- Closes a battery-powered alarm box. Crews take it off on site to change the battery.
- Datum: the middle of the box's open rim, 80 x 150 mm outside with 5 mm corners and 74 x 144 mm inside.
- Threads: M3 at (±33, ±68) mm, in corner posts 10 mm square.
- A rib 6 mm wide stands 2.5 mm in from the wall at the middle of the +y end. The lid must fit one way round only.
- Battery: 46 x 17.5 mm, centred at (-4, -50), its top 16.5 mm below the rim. It must not rattle.
- A sounder sits below (-21, 32) and must be heard.
- Two guard bars, 84 mm apart, stand beside the lid.
- Dust and knocks; not used in rain.
- 200 a year.

Two hundred lids a year do not pay for a mould, so this is sintered from PA12 powder. That also lets lip, ribs and holes come in one piece with no draft.

The plate is 3 mm thick and matches the box's outline, so it passes between the guard bars. Under it runs a lip 3 mm deep and 2 mm thick, with 0.3 mm of play to the walls. It is cut away at the corners for the posts. A notch 7 mm wide at one end fits over the box's rib; turned round, the lip would land on the rib and the lid would not close.

Two ribs, 26 mm apart, reach down 14 mm, and a strip of soft foam, 29 x 14 x 6 mm, is glued across their ends. The ribs stop 2.5 mm above the largest 9 V battery and 4.5 mm above the smallest, which is 2 mm lower, so the battery squeezes the foam by 1.5 to 3.5 mm and can neither rattle nor jump out of place. Longer ribs without foam would not do: with 0.3 mm over the largest battery they would leave 2.3 mm over the smallest. Seven 3 mm holes over the sounder let the sound out. They also let water in, which is acceptable only because the box is kept out of rain. Dust would get in through them too, onto the sounder and the board, so a disc of fine acoustic mesh, 20 mm across, is glued over the holes from inside. They lie within a 15 mm circle, which leaves a rim 2.5 mm wide for the glue.

The part in build123d (millimetres):

```python
"""Box lid. A lip finds the box, two ribs hold the battery down, and the holes let the horn be heard."""

from math import cos, radians, sin
from build123d import *

CLEAR = {3: 3.4, 4: 4.5, 5: 5.5, 6: 6.6, 8: 9, 12: 13}  # clearance holes
BOX_W = 80
BOX_H = 150
BOX_DEEP = 46
BOX_WALL = 3
BOX_R = 5
LID_T = 3
LID_SCREWS = [(x, y) for x in (-33, 33) for y in (-68, 68)]
LID_KEY = (6, 2.5)  # a rib in the box and a notch in the lid's lip: the lid seats one way round only
BOARD_AT = (-9, 20)
HORN_AT = (-12, 12)
BATTERY, BATTERY_AT = (46, 17.5, 26.5), (-4, -50)  # 6LR61
FOAM_GAP = 2.5  # from the ribs to the largest battery; soft foam, 6 thick, is glued across the ribs' ends


def ring_of(pcd, count, first=0):
    """Places on a pitch circle."""
    return [(pcd / 2 * cos(radians(first + 360 * k / count)), pcd / 2 * sin(radians(first + 360 * k / count))) for k in range(count)]


DOWN = (Align.CENTER, Align.CENTER, Align.MAX)
KEY_AT = (0, BOX_H / 2 - BOX_WALL - LID_KEY[1] / 2)

with BuildPart() as lid:
    with BuildSketch():
        RectangleRounded(BOX_W, BOX_H, BOX_R)
    extrude(amount=LID_T)
    fillet(lid.edges().group_by(Axis.Z)[-1], 1.5)
    inside = (BOX_W - 2 * BOX_WALL - 0.6, BOX_H - 2 * BOX_WALL - 0.6)
    with BuildSketch():
        Rectangle(*inside)
        Rectangle(inside[0] - 4, inside[1] - 4, mode=Mode.SUBTRACT)
        with Locations(*LID_SCREWS):
            Rectangle(12, 12, mode=Mode.SUBTRACT)
        with Locations(KEY_AT):
            Rectangle(LID_KEY[0] + 1, LID_KEY[1] + 1, mode=Mode.SUBTRACT)
    extrude(amount=-3)
    with Locations(BATTERY_AT), GridLocations(26, 0, 2, 1):
        Box(3, 14, BOX_DEEP - BOX_WALL - BATTERY[2] - FOAM_GAP, align=DOWN)
    with Locations(*LID_SCREWS):
        Hole(CLEAR[3] / 2)
    with Locations((BOARD_AT[0] + HORN_AT[0], BOARD_AT[1] + HORN_AT[1])), Locations((0, 0), *ring_of(12, 6)):
        Hole(1.5)  # a disc of acoustic mesh, 20 across, is glued over them from inside

result = lid.part
```
